We need a holder that carries a ceramic block and its spring as one unit and stays in place in a heater's aluminium frame; 40,000 a year.

Measure from the middle of the frame's recess floor. The recess is 65 wide and 37 tall, open at top and bottom, with 5 mm corner radii and a 0.5 mm chamfer round both open ends. A groove 5.2 wide, 0.7 deep and 48 long runs across the floor at mid-height. The holder enters from below and must stay under both open faces.

The block is 62 x 33.8 x 5.2 mm, with its back corners cut by 2 mm, and its size scatters by up to 1 percent either way. In use its front stands 8 mm from the floor, pressed forward by 37 to 48 N. Before fitting, the holder must keep it from falling out. The spring has a flat seat with two 3.2 mm holes, 7.25 above and below the middle.

Live strips leave the block's front between 1.75 and 12.75 mm above and below the middle. Stay 0.8 mm away from them. The block gets hot.

A C-section in 0.8 mm stainless 304 does all of this in one piece from a progressive die.

It is 36.4 tall outside and 34.8 inside, so the block has 1 mm for its scatter. The lips leave an opening of 29.8 mm: they overlap the block by 2 mm and stay 2.15 mm from the live strips. Their inner face is 8.7 mm from the floor, 0.7 mm ahead of the block's working position, so in use the spring pushes on the heater's elements and not on the lips.

A 12 mm wide tab at each end is folded once the block has slid in, leaving 0.4 mm each way. The channel's corners are cut at 45° to clear the recess radii.

Half-shearing makes the small features without extra pieces: two 3 mm pegs for the spring, and two 5 mm catches on the back, 36 mm apart. Both kinds are 0.45 high. In the groove the catches have 0.1 mm of play each way, which keeps the holder 0.2 mm inside the faces.

CAD program (CadQuery, mm):

```python
"""Channel. The back lies on y = 0 and the lips face -y; the end tabs lie flat until the block is in."""

from math import pi, sqrt
import cadquery as cq

ROW_PITCH = 14.5
CHANNEL_L, CHANNEL_H, CHANNEL_DEPTH, CHANNEL_T = 64.4, 36.4, 9.5, 0.8
CHANNEL_BEND_R, LIP, BACK_L = 1.2, 3.3, 55
CORNER = (CHANNEL_L - BACK_L) / 2
TAB_W, TAB_LEG = 12, 1.8  # a tab at each end is folded round the block
TAB_L = pi / 2 * (CORNER - CHANNEL_T / 2) + TAB_LEG
PEG_D = 3
PEG_H = 0.45
CATCH_D, CATCH_PITCH = 5, 36  # two more stand outward; they ride over the frame's chamfer and snap into its groove
folded = True

mid_depth = (0, -CHANNEL_DEPTH / 2, 0)
inside = (
    cq.Workplane("XY", origin=mid_depth)
    .box(CHANNEL_L, CHANNEL_DEPTH - 2 * CHANNEL_T, CHANNEL_H - 2 * CHANNEL_T)
    .edges("|X")
    .fillet(CHANNEL_BEND_R)
)
opening = cq.Workplane("XY", origin=(0, -CHANNEL_DEPTH, 0)).box(CHANNEL_L, CHANNEL_DEPTH, CHANNEL_H - 2 * LIP)
channel = (
    cq.Workplane("XY", origin=mid_depth)
    .box(CHANNEL_L, CHANNEL_DEPTH, CHANNEL_H)
    .edges("|X")
    .fillet(CHANNEL_BEND_R + CHANNEL_T)
    .cut(inside)
    .cut(opening)
)

# cut corners clear the radii of the recess
corner = (
    cq.Workplane("XY")
    .polyline([
        (BACK_L / 2, 0),
        (BACK_L / 2, -CHANNEL_T),
        (CHANNEL_L / 2, -CHANNEL_T - CORNER),
        (CHANNEL_L / 2, 0),
    ])
    .close()
    .extrude(CHANNEL_H, both=True)
)
channel = channel.cut(corner).cut(corner.mirror("YZ"))

if folded:
    outer_mid = CORNER * sqrt(0.5)
    inner_mid = (CORNER - CHANNEL_T) * sqrt(0.5)
    tab = (
        cq.Workplane("XY")
        .moveTo(BACK_L / 2, 0)
        .threePointArc((BACK_L / 2 + outer_mid, -CORNER + outer_mid), (CHANNEL_L / 2, -CORNER))
        .lineTo(CHANNEL_L / 2, -CORNER - TAB_LEG)
        .lineTo(CHANNEL_L / 2 - CHANNEL_T, -CORNER - TAB_LEG)
        .lineTo(CHANNEL_L / 2 - CHANNEL_T, -CORNER)
        .threePointArc((BACK_L / 2 + inner_mid, -CORNER + inner_mid), (BACK_L / 2, -CHANNEL_T))
        .close()
        .extrude(TAB_W / 2, both=True)
    )
else:
    tab = (
        cq.Workplane("XY")
        .center(BACK_L / 2 + TAB_L / 2, -CHANNEL_T / 2)
        .rect(TAB_L, CHANNEL_T)
        .extrude(TAB_W / 2, both=True)
    )
channel = channel.union(tab).union(tab.mirror("YZ"))

pegs = cq.Workplane("XZ").pushPoints([(0, -ROW_PITCH / 2), (0, ROW_PITCH / 2)])
channel = channel.union(pegs.circle(PEG_D / 2).extrude(CHANNEL_T + PEG_H, combine=False))
channel = channel.cut(pegs.circle(PEG_D / 2).extrude(PEG_H, combine=False))

catches = (
    cq.Workplane(cq.Plane(origin=(0, -CHANNEL_T, 0), xDir=(1, 0, 0), normal=(0, 1, 0)))
    .pushPoints([(-CATCH_PITCH / 2, 0), (CATCH_PITCH / 2, 0)])
)
channel = channel.union(catches.circle(CATCH_D / 2).extrude(CHANNEL_T + PEG_H, combine=False))
channel = channel.cut(catches.circle(CATCH_D / 2).extrude(PEG_H, combine=False))

result = channel
```
